Floor and end walls of an outdoor robot's tub, IP54; 100 a year. Datum: x left from centreline, y rearward from mid-axles, z from ground; mm.

- Outside faces: y -425 and 485, z 134. Top frame: z 414.
- Aluminium sides, 3 thick: inner faces x ±162; 45° corners reach end walls at x ±140.
- Each end, z 178: guide spigots 22×16 at x ±100, screws 18 above/below; M18 switches ±55; M6 buffers ±124; 16 cable hole, x 72 (rear -72), z 202.
- Front 4.2 screws: x ±108, z 330/408; ±45/±112, z 288; M4: ±90, z 224. Cable: z 365.
- Rear: 92 fans x ±86, z 328; M22 controls ±28/±84, z 394; contacts 96×46, z 248, screws ±60; sonar z 305.
- Floor: 10.6 kg battery, M6 on 100×240, y -149; M4 drivers 130×70, y -352/412; smaller units.
- Wheel mounts at y ±260 each bring 98 N m. A bulkhead ties each pair across and is welded to the floor: y ±299, 3 thick, z 136 to 219, with windows 24 high.

The floor and both ends have to keep spray out and carry a 10.6 kg battery. One folded sheet does that with two bends and no seam between floor and end walls. At 100 a year, laser cutting and a press brake need no tooling, and the many holes come with the blank.

The sheet is 5052, which folds and welds well. It is 2 mm thick, bent at a 2 mm inner radius. The wheel mounts' moments are shared with the thicker sides and the bulkheads that tie the mounts together, so the floor need not be as thick as they are. Even alone, a bulkhead 83 mm high would take 98 N m at 29 MPa across its windows, and 5052 softened by welding yields at about 65.

The end walls are 276 mm wide, to meet the sides' slanting corners. The floor widens to 324 mm and fits between the side plates, so its long edges lie against them for welding. Beside the bends, each of the four corners keeps a triangular hole, 2.9 mm on its short sides, between floor and side plate, because the floor starts to widen 1 mm past the bend, where the sheet is flat. Left open, the holes would let spray in. So the TIG weld along the floor's edges runs on without a break round each bend and up the end wall, and fills all four with rod. The largest ball that could pass a hole is 1.7 mm across, less than the sheet's thickness, so the weld closes it without a patch. The weld isn't drawn, and the bulkheads are pieces of their own. Each fan gets an 89 mm bore, which leaves 7 mm of sheet to the wall's edge. The guide openings are 0.3 mm larger than their spigots, which then take the side loads directly.

The model, in build123d:

```python
"""Belly."""

import math
from build123d import *

CLEAR = {3: 3.4, 4: 4.5, 5: 5.5, 6: 6.6, 8: 9, 10: 11}
PANEL_HOLE = 22.3  # M22 panel parts, IEC 60947-5-1
SEAM = 0.3
THICK, THIN = 3, 2  # the two sheets; each is bent at a radius of its thickness, and cut edges that a hand meets are broken 0.3
DECK_FOAM = (4.5, 3)
TUB_X, TUB_FRONT, TUB_REAR, TUB_Z, TUB_CORNER = 165, -425, 485, 134, 25
DECK_Z = 425
FRAME_T = 5
FRAME_Z = DECK_Z - THICK - DECK_FOAM[1] - FRAME_T
CABLE_HOLE = 16
NOSE_SCREWS = [(x, z) for x in (-108, 108) for z in (330, 408)]
BEZEL_SCREWS = [(45, 288), (112, 288)]
SONAR_SCREWS = [(-14, 12), (14, 12)]
SONAR_LEAD = (0, 12)
LEDGE_Z = 224
LEDGE_SCREW_X = 90
BUMPER_Z = 178
GUIDE_X = 100
BUSH_SPIGOT = (22, 16)
BUSH_SCREW_Y = 18
CAMERA_LOOP = ((0, 0, 20), (26, 24, 18), (72, 24, 15))  # the corners of the slack loop in which a driving camera's leads reach their grommet
SWITCH_X = 55
SWITCH_D = 18
STOP_BUFFER_X = 124
PANEL_Z, PANEL_X, REAR_SONAR_Z = 394, {"release": -84, "reset": -28, "isolator": 28, "socket": 84}, 305
FAN_AT = ((-86, 328), (86, 328))
FAN_HOLES = 82.5
FAN_BORE = 89
CONTACT_Z = 248
CONTACT_SCREW_X = 60
STRIP_PITCH = 16
STRIP_SCREW_X = 40
ON_FLOOR = {
    "Servo driver": ((150, 90, 32), [(0, -352), (0, 412)], (130, 70), 4, 7),
    "Safety relay": ((112, 45, 70), [(0, 180)], (80, 0), 4, 15),
    "Inertial unit": ((46, 46, 22), [(0, 72)], (34, 0), 4, 3),
    "Contactor": ((56, 46, 62), [(-38, 333)], (44, 0), 4, 4),
    "Fuse block": ((84, 50, 36), [(42, 333)], (64, 0), 4, 6),
    "Dock diode": ((56, 40, 20), [(-110, 385)], (44, 0), 4, 4),
    "Brake economiser": ((46, 30, 24), [(-110, 330)], (34, 0), 4, 2),
    "Standby pack": ((44, 80, 72), [(112, 360)], (0, 60), 4, 2),
    "Battery": ((144, 290, 178), [(0, -149)], (100, 240), 6, 3),
}
ON_TRAY = {
    "Computer": ((160, 126, 52), [(-42, -70)], (100, 100), 4, 6),
    "Router": ((92, 70, 26), [(72, -222)], (70, 0), 4, 10),
    "Satellite receiver": ((58, 96, 26), [(88, -70)], (0, 76), 4, 4),
    "Converter 24 V": ((64, 58, 24), [(-84, -328)], (48, 0), 4, 4),
    "Converter 12 V": ((64, 58, 24), [(0, -328)], (48, 0), 4, 5),
    "Converter 5 V": ((64, 58, 24), [(84, -328)], (48, 0), 4, 3),
}
UNITS = {**ON_FLOOR, **ON_TRAY, "Gas sensor": ((40, 50, 30), [(212, 0)], (0, 36), 4, 1)}


def grid_of(across, along, middle=(0, 0)):
    """The corners of a rectangle; its two ends, if one side is 0."""
    return sorted({(middle[0] + i * across / 2, middle[1] + j * along / 2) for i in (-1, 1) for j in (-1, 1)})


def mirrored(half):
    """The whole outline from its half at +x."""
    return [*half, *[(-p[0], *p[1:]) for p in reversed(half) if p[0]]]


def outline(points, plane=Plane.XY):
    with BuildSketch(plane) as sketch:
        with BuildLine():
            Polyline(*[p[:2] for p in points], close=True)
        make_face()
        for x, y, radius in (p for p in points if len(p) == 3):
            fillet(sketch.vertices().sort_by_distance((x, y, 0))[0], radius)
    return sketch.sketch


def circles(points, d, plane=Plane.XY):
    with BuildSketch(plane) as sketch:
        with Locations(*points):
            Circle(d / 2)
    return sketch.sketch


def oblong(size, radius=0, plane=Plane.XY, at=((0, 0),)):
    with BuildSketch(plane) as sketch:
        with Locations(*at):
            RectangleRounded(*size, radius) if radius else Rectangle(*size)
    return sketch.sketch


def stadium(size, plane=Plane.XY, at=((0, 0),), turn=0):
    with BuildSketch(plane) as sketch:
        with Locations(*at):
            SlotOverall(*size, rotation=turn)
    return sketch.sketch


def folded(line, thickness, plane, radius=None):
    """The section of a bent sheet whose metal lies on the left of the line."""
    radius, line = radius or thickness, [Vector(*p) for p in line]
    ways = [(b - a).normalized() for a, b in zip(line, line[1:])]
    near, far = [], []
    for p, before, after in zip(line, [ways[0], *ways], [*ways, ways[-1]]):
        shift = Vector(0, 0, 1).cross(before + after) * (thickness / (1 + before.dot(after)))
        turn = before.cross(after).Z
        radii = [(), ()] if abs(turn) < 1e-6 else [(radius + thickness,), (radius,)][:: 1 if turn > 0 else -1]
        near.append((p.X, p.Y, *radii[0]))
        far.append((p.X + shift.X, p.Y + shift.Y, *radii[1]))
    return outline(near + far[::-1], plane)


def at_z(z):
    return Plane.XY.offset(z)


CUT, KEEP = Mode.SUBTRACT, Mode.INTERSECT
UP, FORWARD, LEFT = Vector(0, 0, 1), Vector(0, -1, 0), Vector(1, 0, 0)
END_X = TUB_X - TUB_CORNER
SONAR_LEAD_D = 8


def shifted(points, x, y):
    return [(p[0] + x, p[1] + y) for p in points]


FRONT_WALL = Plane((0, TUB_FRONT, 0), x_dir=LEFT, z_dir=FORWARD)
REAR_WALL = Plane((0, TUB_REAR, 0), x_dir=-LEFT, z_dir=-FORWARD)
GUIDES, SWITCHES, STOP_BUFFERS = (grid_of(2 * x, 0) for x in (GUIDE_X, SWITCH_X, STOP_BUFFER_X))
LEDGE_SCREWS = grid_of(2 * LEDGE_SCREW_X, 0)
CONTACT_SCREWS, CONTACT_WINDOW = grid_of(2 * CONTACT_SCREW_X, 0, (0, CONTACT_Z)), (2 * STRIP_SCREW_X + 16, 2 * STRIP_PITCH + 14)
VENT_SCREWS, BUSH_SCREWS, BUMPER_LEAD = grid_of(FAN_HOLES, FAN_HOLES), grid_of(0, 2 * BUSH_SCREW_Y), CAMERA_LOOP[-1][:2]
FAN_SCREWS, GUIDE_FIXINGS = ([p for middle in middles for p in shifted(points, *middle)] for points, middles in ((VENT_SCREWS, FAN_AT), (BUSH_SCREWS, GUIDES)))
NOSE_LEAD = (0, 365)
BELLY_LINE = [(TUB_FRONT, FRAME_Z), (TUB_FRONT, TUB_Z), (TUB_REAR, TUB_Z), (TUB_REAR, FRAME_Z)]


def feet(name):
    _, places, spacing, *_ = UNITS[name]
    return [p for place in places for p in grid_of(*spacing, place)]


wall_x, floor_x = END_X - THICK * math.sqrt(0.5), TUB_X - THICK
step, corner = 2 * THIN + 1, floor_x - wall_x + THICK * math.sqrt(0.5)  # from an end wall to the floor's flare, and to its widest; the weld fills the small hole that this leaves beside each end of a bend
front, rear = ([(wall_x, y), (wall_x, y + way * step), (floor_x - corner + step, y + way * step), (floor_x, y + way * corner, THICK)]
               for y, way in ((TUB_FRONT, 1), (TUB_REAR, -1)))
plan = front + rear[::-1]
with BuildPart() as belly:
    extrude(folded(BELLY_LINE, THIN, Plane.YZ), TUB_X, both=True)
    extrude(outline(mirrored(plan)), DECK_Z, dir=UP, mode=KEEP)
    bumper = [(shifted(GUIDE_FIXINGS, 0, BUMPER_Z), CLEAR[4]), (shifted(SWITCHES, 0, BUMPER_Z), SWITCH_D + 0.3), (shifted(STOP_BUFFERS, 0, BUMPER_Z), CLEAR[6]),
              (shifted([BUMPER_LEAD], 0, BUMPER_Z), CABLE_HOLE)]
    for points, d in [*bumper, (NOSE_SCREWS + mirrored(BEZEL_SCREWS) + shifted(LEDGE_SCREWS, 0, LEDGE_Z), CLEAR[4]), ([NOSE_LEAD], CABLE_HOLE)]:
        extrude(circles(points, d, FRONT_WALL), -THIN, mode=CUT)
    for points, d in [*bumper, ([(x, PANEL_Z) for x in PANEL_X.values()], PANEL_HOLE), (shifted(SONAR_SCREWS, 0, REAR_SONAR_Z), CLEAR[3]),
                      (shifted([SONAR_LEAD], 0, REAR_SONAR_Z), SONAR_LEAD_D), (CONTACT_SCREWS, CLEAR[4]), (FAN_SCREWS, CLEAR[5]), (FAN_AT, FAN_BORE)]:
        extrude(circles(points, d, REAR_WALL), -THIN, mode=CUT)
    for wall in (FRONT_WALL, REAR_WALL):
        extrude(stadium([v + SEAM for v in BUSH_SPIGOT], wall, shifted(GUIDES, 0, BUMPER_Z)), -THIN, mode=CUT)
    extrude(oblong(CONTACT_WINDOW, 4, REAR_WALL, [(0, CONTACT_Z)]), -THIN, mode=CUT)
    for name, (*_, m, _) in ON_FLOOR.items():
        extrude(circles(feet(name), CLEAR[m], at_z(TUB_Z)), THIN, mode=CUT)

result = belly.part
```
